The middle of three nested gears behind a robot's elbow drives the wrist's tilt shaft. It is carried in the larger gear and itself carries the smaller one.

Datum: rear face of its teeth, z forward.

- Pinion: 24 teeth, module 2, axis 100 mm away, teeth from z −1 to 17.
- Larger gear: begins at z 26. Between the two sit a 60 x 85 x 13 bearing at z 26–39 and a 60 x 75 x 8 seal at z 40–48, both running on your part.
- Smaller gear: its 30 x 47 x 9 bearing sits inside yours at z 0–9, its 30 x 42 x 7 seal at z 10–17. A 35 mm sleeve passes on through.
- Output: sleeve with 52 internal splines, module 1, mouth at z 56, usable to 38 mm deep.

Peak 146 N·m at 1,211 rpm, in grease. 600 a year.

A 100 mm centre distance and a 24-tooth pinion leave 76 teeth. At peak each pushes with 146,000 / 76 = 1,920 N, so a 16 mm face sees about 140 MPa at the root. Case-hardened 16MnCr5 bears that and gives the seal a hard track.

Gear, journal and splined stub are one turned piece, which keeps them true to each other. A 66 mm shoulder locates the larger bearing. The 60 mm journal ahead of it carries bearing and seal and ends in a cone that leads the seal's lip on.

The rear face is bored to 47 and 42 mm for the smaller gear's bearing and seal. From there a 38 mm bore clears the 35 mm sleeve.

The stub has 20 mm of splines, ending at z 94. An 18 mm relief behind them lets the hob run out. There the wall is 5.5 mm, and the stress only 10 MPa. Tooth flanks stay as hobbed and hardened, with 0.12 mm taken off each tooth for distortion.

The part in build123d (millimetres):

```python
"""J5 gear."""

import math
from typing import NamedTuple
from build123d import *

X, Y, Z = Vector(1, 0, 0), Vector(0, 1, 0), Vector(0, 0, 1)
TIGHT = 0.02
SNUG = 0.012
LEAD_IN = 0.8


def axis_at(point, way, across=None):
    """The plane at a point whose z is the way."""
    way = Vector(way)
    return Plane(origin=point, x_dir=across or (Y if abs(way.X) > 0.9 else X - way * way.X), z_dir=way)


class Gear(NamedTuple):
    """The shop grinds no flanks, so they stay as hobbed and hardened"""
    teeth: int
    module: float = 2
    backlash: float = 0.05  # off each tooth; the larger wheels have more, for what they grow and warp in the quench

    @property
    def radius(self):
        return self.teeth * self.module / 2

    @property
    def tip(self):
        return self.radius + self.module


class Groove(NamedTuple):
    floor: float  # radius
    face: float  # the radius that it is cut into
    start: float
    end: float


HOB_RUN_OUT = 10


class Spline(NamedTuple):
    """Involute splines of module 1 on a shaft's end; the hob runs out in a relief behind them."""
    form: Gear
    end: float
    length: float  # from the end inward, with its sign
    run_out: float = HOB_RUN_OUT

    @property
    def span(self):
        return sorted((self.end, self.end + self.length))

    @property
    def shoulder(self):
        return self.end + self.length + math.copysign(self.run_out, self.length)

    @property
    def relief(self):
        return Groove(self.form.radius - 1.5, self.form.tip, *sorted((self.end + self.length, self.shoulder)))


BEARING = {"6904": (20, 37, 9), "6204": (20, 47, 14), "6905": (25, 42, 9), "6005": (25, 47, 12), "6906": (30, 47, 9), "6206": (30, 62, 16), "6009": (45, 75, 16), "6911": (55, 80, 13), "6912": (60, 85, 13),
           "6818": (90, 115, 13), "6832": (160, 200, 20), "NNCL4830": (150, 190, 40), "30208": (40, 80, 19.75), "32018": (90, 140, 32), "HK3512": (35, 42, 12), "HK5020": (50, 58, 20)}
SEAL_NOSE = {25: 22.5, 30: 27.3, 55: 51.3, 60: 56.1, 75: 70.7, 80: 75.5, 90: 85.3}  # DIN 3760: where the cone before a seal's land begins


def seal_cone(seal, land_end, toward=1):
    """(r, z) of the small end of the cone that leads a seal's lip onto its land."""
    return SEAL_NOSE[seal[0]] / 2, land_end + toward * (6 if seal[0] > 50 else 4)


def housed(number):
    """The radius of the N7 seat that an outer ring is pressed into."""
    return (BEARING[number][1] - TIGHT) / 2


SHAFT_SPLINE = {4: Gear(72, 1), 5: Gear(52, 1), 6: Gear(20, 1)}
BULKHEAD_X = (-58, -36)
PINION = {axis: Gear(teeth, backlash=0.08) for axis, teeth in ((4, 24), (5, 24), (6, 30))}
MOTOR_CIRCLE = 100
SHAFT_GEAR = {axis: Gear(2 * MOTOR_CIRCLE // pinion.module - pinion.teeth, backlash=0.12) for axis, pinion in PINION.items()}
GEAR_FACE = 16
GEAR_X = {6: -146, 5: -126, 4: -100}  # the rear faces of the teeth, from the elbow
GEAR_BEARING = {4: ("6818", BULKHEAD_X[0]), 5: ("6912", GEAR_X[4]), 6: ("6906", GEAR_X[5])}
GEAR_SEAL = {4: (90, 110, 12), 5: (60, 75, 8), 6: (30, 42, 7)}
GEAR_BEARING_END = {axis: x + BEARING[number][2] for axis, (number, x) in GEAR_BEARING.items()}
GEAR_SEAL_X = {axis: x + 1 + GEAR_SEAL[axis][2] for axis, x in GEAR_BEARING_END.items()}  # their air sides
GEAR_JOURNAL = {axis: ((BEARING[number][0] + SNUG) / 2, x - GEAR_X[axis], GEAR_SEAL_X[axis] + 2 - GEAR_X[axis]) for axis, (number, x) in GEAR_BEARING.items()}  # for bearing and seal: radius, from, to
GEAR_CONE = {axis: seal_cone(seal, GEAR_JOURNAL[axis][2]) for axis, seal in GEAR_SEAL.items()}
GEAR_SPLINE_LENGTH, GEAR_RUN_OUT = 20, 18
GEAR_SPLINE = {axis: Spline(form, GEAR_CONE[axis][1] + GEAR_RUN_OUT + GEAR_SPLINE_LENGTH, -GEAR_SPLINE_LENGTH, GEAR_RUN_OUT) for axis, form in SHAFT_SPLINE.items()}
TAIL_JOURNAL = ((BEARING["6904"][0] + SNUG) / 2, -13, -4)  # the J6 gear's, in the motor plate
GEAR_HUB = {4: [(49, GEAR_FACE), (49, 42)], 5: [(33, GEAR_FACE), (33, 26)], 6: [(20, GEAR_FACE), (17, 18), (17, 20)]}  # (r, z), z from the rear face of the teeth
GEAR_BORE = {4: 31.5, 5: 19}
GEAR_SEATS = {axis: [(housed(GEAR_BEARING[axis + 1][0]), 0, GEAR_BEARING_END[axis + 1] - GEAR_X[axis]), ((GEAR_SEAL[axis + 1][1] - TIGHT) / 2, GEAR_BEARING_END[axis + 1] - GEAR_X[axis], GEAR_SEAL_X[axis + 1] - GEAR_X[axis])]
              for axis in GEAR_BORE}  # of the next bearing and seal: radius, from, to
GEAR_INSIDE = {axis: [(GEAR_BORE[axis], GEAR_SPLINE[axis].end), (GEAR_BORE[axis], seal[2]), seal[::2], (*seal[:2], -0.5), ring[::2], (*ring[:2], -LEAD_IN)] for axis, (ring, seal) in GEAR_SEATS.items()}
GEAR_INSIDE[6] = [(0, GEAR_SPLINE[6].end), (0, TAIL_JOURNAL[1]), (*TAIL_JOURNAL[:2], -0.5), TAIL_JOURNAL[::2], (13.5, TAIL_JOURNAL[2]), (13.5, -2), (20, 0)]


def corner_runs(points):
    """For each corner (u, v) or (u, v, r): itself, the ends of its chamfer (negative r), or three points on its round."""
    corners, runs = [Vector(*p[:2]) for p in points], []
    for k, p in enumerate(points):
        here, size = corners[k], p[2] if len(p) > 2 else 0
        back, on = (corners[k - 1] - here).normalized(), (corners[(k + 1) % len(points)] - here).normalized()
        half = math.radians(back.get_angle(on)) / 2
        reach = size / math.tan(half) if size > 0 else -size
        crown = [here + (back + on).normalized() * (size / math.sin(half) - size)] if size > 0 else []
        runs.append([here + back * reach, *crown, here + on * reach] if size else [here])
    return runs


def outline(points, plane=Plane.XY):
    """A closed sketch through the corners."""
    runs = corner_runs(points)
    with BuildSketch(plane) as sketch:
        with BuildLine():
            for before, run in zip(runs[-1:] + runs, runs):
                Line(before[-1], run[0])
                if len(run) > 1:
                    (ThreePointArc if len(run) == 3 else Line)(*run)
        make_face()
    return sketch.sketch


def spun(profile, at=(0, 0, 0), way=Z, mode=Mode.ADD):
    """Revolves an (r, z) profile about the way."""
    axis = axis_at(at, way)
    revolve(outline(profile, Plane(origin=at, x_dir=axis.x_dir, z_dir=-axis.y_dir)), Axis(at, way), mode=mode)


def flank(gear, teeth):
    """(radius, half angle of the tooth) at root, start, middle and tip of a 20 degree involute."""
    pitch, pressure = teeth * gear.module / 2, math.radians(20)
    base, root, tip = pitch * math.cos(pressure), pitch - 1.25 * gear.module, pitch + gear.module
    involute = lambda a: math.tan(a) - a
    half = lambda r: (math.pi * gear.module / 2 - gear.backlash) / (2 * pitch) + involute(pressure) - involute(math.acos(min(base / r, 1)))
    start = max(base, pitch - gear.module)
    return [(root, half(start) + 0.17 * gear.module / root), (start, half(start)), ((start + tip) / 2, half((start + tip) / 2)), (tip, half(tip))]


def tooth_gap(gear, start, end):
    side = [(r, math.pi / gear.teeth - a) for r, a in flank(gear, gear.teeth)]
    one, other = ([Vector(r * math.cos(a), sign * r * math.sin(a)) for r, a in side] for sign in (1, -1))
    with BuildPart() as gap:
        with BuildSketch(Plane.XY.offset(start)):
            with BuildLine():
                Polyline(one[1], one[0], other[0], other[1])
                ThreePointArc(*one[1:])
                ThreePointArc(*other[1:])
                Polyline(one[3], one[3] + X, other[3] + X, other[3])
            make_face()
        extrude(amount=end - start, dir=Z)
    return gap.part


def cut_teeth(gear, start, end):
    """Spur teeth; the first stands on +x."""
    gap = tooth_gap(gear, start, end)
    with PolarLocations(0, gear.teeth, 180 / gear.teeth):
        add(gap, mode=Mode.SUBTRACT)


def cut_grooves(*grooves, at=(0, 0, 0), way=Z):
    for floor, face, start, end in grooves:
        clear_of = face + math.copysign(0.4, face - floor)
        spun([(floor, start), (clear_of, start), (clear_of, end), (floor, end)], at, way, Mode.SUBTRACT)


def cut_splines(*splines):
    for spline in splines:
        cut_grooves(spline.relief)
        cut_teeth(spline.form, *spline.span)


def shaft_gear_profile(axis):
    (journal, start, end), spline, tip = GEAR_JOURNAL[axis], GEAR_SPLINE[axis], SHAFT_GEAR[axis].tip
    return [(tip, 0), (tip, GEAR_FACE), *GEAR_HUB[axis], (journal, start), (journal, end), GEAR_CONE[axis], (spline.form.tip, spline.shoulder), (spline.form.tip, spline.end, -1), *GEAR_INSIDE[axis]]


axis = 5

with BuildPart() as gear:
    spun(shaft_gear_profile(axis))
    cut_splines(GEAR_SPLINE[axis])
    cut_teeth(SHAFT_GEAR[axis], 0, GEAR_FACE)

result = gear.part
```
